Screws and drops fall on a linear axis from above, and this piece keeps them off its ball screw and its two rails, which reach out to y=±61.5 (x from the motor plate's inner face, y from the centreline, z from the bed's sole). It can rest only at its ends, on ledges at z=86.5 with M4 threads at x=28.5 and 1,823, y=±33, and its far end enters a cap that begins at x=1,825 and has room for it up to x=1,830.7. The carriage runs beneath, up to z=82 within y=±48 and z=72.5 further out, with wings rising outside y=±72 to a tooling plate at z=97.5; nothing may rub, 400 are needed a year, and the only load is its own weight.

The span between the ledges is nearly 1.8 m with no support, so sag decides the section. A constant shape of this length suits an extrusion, here in 6063-T6, stretched straight.

The wall is 2.5 mm in the raised middle and 2 mm at the sides. The sides slope down to lips at z=77, and each lip turns in as a flange 3.5 mm thick. The flanges hold about a quarter of the metal, some 11 mm below the top, and give most of the stiffness. The estimated sag is 2.3 mm. The ribs and lips both start 4.5 mm above the carriage, so about 2 mm remains, less any bow in the profile.

The lips stand at y=±69.5: 8 mm outside the rails and 2.5 mm inside the wings. Two ribs under the top rest on the ledges. They leave 2 mm of metal under the screw heads, which sink below the surface.

The part in CadQuery (millimetres):

```python
"""Cover."""

import math
import cadquery as cq

CLEAR = {3: 3.4, 4: 4.5, 5: 5.5, 6: 6.6, 8: 9}  # ISO 273 medium
COUNTERBORE = {4: 8, 5: 10, 6: 11, 8: 14}
BASE_L = 1825
TOP_Z, COVER_T = 91.5, 2
COVER_LAP = 5.5  # into the end cap
COVER_L = BASE_L + COVER_LAP
PANEL_Y, PANEL_STEP, PANEL_GROOVE = 43.5, 0.5, 1.2  # the raised middle, with a groove each side
CREASE_Y, SHOULDER_ANGLE = 47, 15
LIP_Y, LIP_Z, LIP_R = 69.5, 77, 4
COVER_SCREW_XS, COVER_SCREW_Y, COVER_SINK = (28.5, BASE_L - 2), 33, 3
RIB_W, RIB_Z = 9, 86.5  # under the screws
HEM_Y, HEM_T, HEM_R = 51, 3.5, 0.5  # each lip turns in as a flange, so that the cover carries itself
SIDES = (-1, 1)


def both_halves(half):
    """The whole outline from its +y half."""
    return [*half, *[(-y, z) for y, z in reversed(half)]]


def edges_at(body, *points):
    """The lengthwise edges of a symmetric body at these (y, z) points of its +y half, on both sides."""
    return body.edges("|X").filter(
        lambda e: any(math.dist((abs(e.Center().y), e.Center().z), p) < 0.01 for p in points)
    )


COVER_SCREWS = [(x, s * COVER_SCREW_Y) for x in COVER_SCREW_XS for s in SIDES]


def cover_profile():
    slope = math.radians(SHOULDER_ANGLE)
    crease_z = TOP_Z - PANEL_STEP
    groove_z, under_z = crease_z - PANEL_STEP, crease_z - COVER_T
    under_y = CREASE_Y - COVER_T * math.tan(slope / 2)
    knee = (LIP_Y, crease_z - (LIP_Y - CREASE_Y) * math.tan(slope))
    inner_knee = (LIP_Y - COVER_T, under_z - (LIP_Y - COVER_T - under_y) * math.tan(slope))
    rib0, rib1, ramp = COVER_SCREW_Y - RIB_W / 2, COVER_SCREW_Y + RIB_W / 2, under_z - RIB_Z
    hem = [(LIP_Y - COVER_T, LIP_Z + HEM_T), (HEM_Y, LIP_Z + HEM_T), (HEM_Y, LIP_Z), (LIP_Y, LIP_Z)]
    outline = both_halves([
        (rib0 - ramp, under_z), (rib0, RIB_Z), (rib1, RIB_Z), (rib1 + ramp, under_z), (under_y, under_z),
        inner_knee, *hem, knee,
        (CREASE_Y, crease_z), (PANEL_Y + PANEL_GROOVE, crease_z), (PANEL_Y + PANEL_GROOVE, groove_z), (PANEL_Y, groove_z), (PANEL_Y, TOP_Z)])
    body = cq.Workplane("YZ").polyline(outline).close().extrude(COVER_L)
    body = edges_at(body, knee).fillet(LIP_R)
    body = edges_at(body, inner_knee).fillet(LIP_R - COVER_T)
    return edges_at(body, *hem).fillet(HEM_R)


result = (
    cover_profile()
    .copyWorkplane(cq.Workplane("XY", origin=(0, 0, TOP_Z)))
    .pushPoints(COVER_SCREWS)
    .cboreHole(CLEAR[4], COUNTERBORE[4], COVER_SINK)
)
```
